Design the case and heat sink of an engine-mounted rectifier, 50,000 a year. It sheds 46 W into 40 °C fan air (assume 30 W/m²K) and may rise about 55 K. Limits: 105 x 80 x 27 mm.

Datum: centre of the flat mounting face, z up.
- Bracket: M6 bolts at x = ±35, 10 N·m, 12 mm washers, socket 15 mm outside, from above.
- Circuit board, 47 (x) x 61 x 0.8 mm, inserted from below, back face at z = 11.1. Two M3 x 6 screws at (0, ±11.1) pull it up against the case.
- A soft pad on its back needs a flat 44 x 38 mm face at z = 11.5.
- Solder legs stand 0.7 mm behind the board at y = -22 to -27.
- Resin fills the room round the board, poured upside down.
- Rubber wire grommet in the -y wall: opening 41 mm wide at z = 0, 8 high, sides leaning 3°, wall 2.7 thick at z = 0.

The case needs fins, a deep pocket and a notch, 50,000 times a year, so I die cast it in A380. Only the pad's seat is milled; the holes are drilled and tapped.

Ten fins with 1.5 mm tips at 7.4 mm pitch give, with the deck and walls, about 0.03 m²: 46 / (30 × 0.03) = 51 K. Over the pocket they stand on a deck at z = 15.5, which leaves 4 mm of metal above the seat to spread heat. Beyond it eight of them run down to z = 3.5; the middle two stop short to clear the bolts.

The pocket's ceiling is at 13, 1.2 mm clear of the solder legs. Two collars 0.4 mm high stop the board at 11.1.

Bolt pads are 10 mm high. Hollows below leave a 7 mm rib, which alone would leave 0.2 mm beside the 6.6 mm hole, so an 11.5 mm boss surrounds it.

Draft is 1.5° outside and 3° inside. Twelve 4.4 mm posts and the two bolt pads take the ejector pins, which thin fins cannot.

CAD program (build123d, mm):

```python
"""Housing."""

from math import radians, tan
from build123d import *

HEIGHT, CORNER_R, DRAFT, CORE_DRAFT, ROOT_R = 24, 6, 1.5, 3, 0.8
FINS, FIN_PITCH, FIN_TIP, FIN_END_R = 10, 7.4, 1.5, 2
FIN_L, OUTER_FIN_L, MIDDLE_FIN_L = 93, 80.5, 53
LEDGE_Z, BOLT_PAD_Z, DECK_Z = 3.5, 10, 15.5
FLARE = 2 * HEIGHT * tan(radians(DRAFT))
LENGTH, WIDTH = FIN_L + FLARE, (FINS - 1) * FIN_PITCH + FIN_TIP + FLARE
POST_D, POST_X, OUTER_POST_Y = 4.4, 25, 31.7
MIDDLE_POSTS = [(0, side * 1.5 * FIN_PITCH) for side in (-1, 1)]
BOLT_D, BOLT_X = 6.6, 35  # ISO 273 clearance for M6
MARK_D, MARK_X, MARK_DEPTH = 5.5, 42.8, 0.2
POCKET_L, POCKET_W, POCKET_R, POCKET_Z = 49.5, 64, 3, 13
SEAT_L, SEAT_W, SEAT_R, SEAT_Z = 44, 38, 3, 11.5
COLLAR_D, COLLAR_H, THREAD_L, TAP_DRILL_D, TAP_DRILL_L = 5, 0.4, 6.2, 2.5, 7.2
SCREW_D = 3
RELIEF_L, RELIEF_W, RELIEF_X, RELIEF_Z, BOSS_D, RIB_W = 17, 6.5, 36, 7, 11.5, 7
NOTCH_L, NOTCH_Z = 41, 8
STANDING = (Align.CENTER, Align.CENTER, Align.MIN)


def die_blade(x0, x1, y, width, floor):
    """The room between two fins, from their tips down to a floor."""
    with BuildPart() as blade:
        with BuildSketch(Plane(((x0 + x1) / 2, y, HEIGHT), x_dir=(1, 0, 0), z_dir=(0, 0, -1))):
            Rectangle(x1 - x0, width)
        extrude(amount=HEIGHT - floor, taper=DRAFT)
        fillet(blade.edges().group_by(Axis.Z)[0], ROOT_R)
    return blade.part


def finned_body():
    """The outside of the housing."""
    gap = FIN_PITCH - FIN_TIP
    channels = [die_blade(-LENGTH, LENGTH, i * FIN_PITCH, gap, DECK_Z) for i in range(-4, 5)]
    ends = [die_blade(MIDDLE_FIN_L / 2, LENGTH, i * FIN_PITCH, gap, LEDGE_Z) for i in (-4, -3, -2, 2, 3, 4)]
    ends += [die_blade(MIDDLE_FIN_L / 2, LENGTH, 0, gap + 2 * FIN_PITCH, BOLT_PAD_Z)]
    ends += [die_blade(OUTER_FIN_L / 2, LENGTH, side * 4.5 * FIN_PITCH, gap + FIN_PITCH, LEDGE_Z) for side in (-1, 1)]
    posts = [MIDDLE_POSTS[1], (0, OUTER_POST_Y)]
    posts += [(x, y) for x in (-POST_X, POST_X) for y in (2.5 * FIN_PITCH, OUTER_POST_Y)]
    with BuildPart() as body:
        with BuildSketch():
            RectangleRounded(LENGTH, WIDTH, CORNER_R)
        extrude(amount=HEIGHT, taper=DRAFT)
        add(channels, mode=Mode.SUBTRACT)
        with PolarLocations(0, 2):
            for end in ends:
                add(end, mode=Mode.SUBTRACT)
        fillet(body.edges().group_by(Axis.Z)[-1].filter_by(Axis.Y), FIN_END_R)
        # Posts and marks where the ejector pins push
        with Locations([(x, side * y, LEDGE_Z) for x, y in posts for side in (-1, 1)]):
            rise = HEIGHT - LEDGE_Z
            Cone(POST_D / 2 + rise * tan(radians(DRAFT)), POST_D / 2, rise, align=STANDING)
        with Locations((-MARK_X, 0, BOLT_PAD_Z), (MARK_X, 0, BOLT_PAD_Z)):
            Cylinder(MARK_D / 2, 2 * MARK_DEPTH, mode=Mode.SUBTRACT)
    return body.part


def pocket(seat_z=SEAT_Z):
    """The room for the circuit, with the board's seat standing on its floor."""
    with BuildPart() as room:
        with BuildSketch():
            RectangleRounded(POCKET_L, POCKET_W, POCKET_R)
        extrude(amount=POCKET_Z, taper=CORE_DRAFT)
        with BuildSketch(Plane.XY.offset(seat_z)):
            RectangleRounded(SEAT_L, SEAT_W, SEAT_R)
        extrude(amount=POCKET_Z - seat_z, taper=-CORE_DRAFT, mode=Mode.SUBTRACT)
        fillet(room.edges().group_by(Axis.Z)[-1], ROOT_R)
        # The screws draw the board down on two collars, which set the pad's squeeze
        with Locations([(x, y, SEAT_Z - COLLAR_H) for x, y in MIDDLE_POSTS]):
            Cylinder(COLLAR_D / 2, COLLAR_H, align=STANDING, mode=Mode.SUBTRACT)
    return room.part


def notch_outline(grow=0):
    with BuildSketch() as outline:
        Trapezoid(NOTCH_L + 2 * grow, NOTCH_Z + grow, 90 - CORE_DRAFT, align=(Align.CENTER, Align.MIN))
        fillet(outline.vertices().group_by(Axis.Y)[-1], ROOT_R + grow)
    return outline.sketch


def reliefs():
    """Hollows under the bolt pads, beside their bosses."""
    with BuildPart() as hollows:
        with BuildSketch():
            with PolarLocations(RELIEF_X, 2), GridLocations(0, RELIEF_W + RIB_W, 1, 2):
                Rectangle(RELIEF_L, RELIEF_W)
        extrude(amount=RELIEF_Z, taper=CORE_DRAFT)
        with PolarLocations(BOLT_X, 2):
            Cone(BOSS_D / 2, BOSS_D / 2 + HEIGHT * tan(radians(CORE_DRAFT)), HEIGHT, align=STANDING, mode=Mode.SUBTRACT)
        fillet(hollows.edges().filter_by_position(Axis.Z, 1, RELIEF_Z - 1), 1.5 * ROOT_R)
        fillet(hollows.edges().group_by(Axis.Z)[-1], ROOT_R)
    return hollows.part


def cores(seat_z=SEAT_Z, hole_d=BOLT_D, hole_draft=0):
    """All that is hollow from the mounting face: pocket, reliefs, the grommet's notch and the bolt holes."""
    hollows, notch = [pocket(seat_z), reliefs()], notch_outline()
    with BuildPart() as steel:
        add(hollows)
        with BuildSketch(Plane.XZ.offset(WIDTH / 2)):
            add(notch)
        extrude(amount=-WIDTH / 4)
        with BuildSketch():
            with PolarLocations(BOLT_X, 2):
                Circle(hole_d / 2)
        extrude(amount=BOLT_PAD_Z, taper=hole_draft)
    return steel.part


body, hollows = finned_body(), cores()
with BuildPart() as housing:
    add(body)
    add(hollows, mode=Mode.SUBTRACT)
    with Locations([(x, y, SEAT_Z - COLLAR_H) for x, y in MIDDLE_POSTS]):
        Cylinder(SCREW_D / 2, THREAD_L, align=STANDING, mode=Mode.SUBTRACT)
        Cylinder(TAP_DRILL_D / 2, TAP_DRILL_L, align=STANDING, mode=Mode.SUBTRACT)

result = housing.part
```
